Crossbar that locks a slide-in heating module in a laboratory instrument. Users lift it out by hand to remove the module for cleaning. In mm, from the middle of the bay and the floor of the notches.
- It drops into open-topped notches in two runners. The runners are 151 apart and 12 thick; the notches are 12.4 wide and 13 deep.
- An M10 x 30 bolt, turned with a key, runs through the bar at the middle, 10 up. Its head seats on the bar, and its tip then presses the module home through a rubber bumper with about 160 N. The bar should bend less than 0.2, so that the bumper stays squeezed.
- The tip of an M5 thumbscrew in the left runner enters the bar 81.5 from the middle, 7 up, and keeps it from lifting.
- Once lifted, it leaves through an opening 188 wide.
- It may be wiped with 70% ethanol.
- 400 instruments a year, one bar in each.

The bar is a beam between two notches, pushed outward at its middle. A plain flat section does this, so it is sawn from 20 x 12 mm aluminium bar, then drilled and tapped in a jig. Aluminium stands 70% ethanol, and at 175 x 20 x 12 mm the bar weighs only 0.11 kg.

Its length equals the distance over the runners, 151 + 2 x 12 = 175 mm, so each end fills its notch. The 12 mm thickness drops into 12.4 mm without sticking. Of the 20 mm height, 7 mm stands above the notches for fingers to grip.

The weakest section is at the bolt hole, where 10 mm of height remains. The moment is 160 N x 163 mm / 4 = 6.5 N·m and the modulus 10 x 12² / 6 = 240 mm³, so the stress is 27 MPa, about a tenth of the alloy's yield. The bar bends less than 0.1 mm.

The M10 thread runs through all 12 mm, more than one diameter. The thumbscrew's tip enters a plain 5.5 mm hole, which leaves it 0.25 mm free all round.

The model, in FreeCAD:

```python
"""Locking bar. Lies as it is drilled: z through its thickness, y up when fitted.

y = 0 is the bar's mid-height, 10 above the floor of the notches.
BAR_Z (that floor) and THUMB_Z are heights in the instrument.
"""

import FreeCAD as App
import Part
from FreeCAD import Vector

RUNNER_X = 75.5
RUNNER_T = 12
BAR_T = 12
BAR_Z = 112
BAR_H = 20
THUMB_Z = 119
CLEAR = {3: 3.4, 4: 4.5, 5: 5.5, 6: 6.6}


def hole(d, x, y):
    return Part.makeCylinder(d / 2, BAR_T + 2, Vector(x, y, -1))


length = 2 * (RUNNER_X + RUNNER_T)
p = Part.makeBox(length, BAR_H, BAR_T, Vector(-length / 2, -BAR_H / 2, 0))
p = p.cut(hole(10, 0, 0))
p = p.cut(hole(CLEAR[5], -RUNNER_X - RUNNER_T / 2, THUMB_Z - BAR_Z - BAR_H / 2))

result = p
Part.show(result)
```
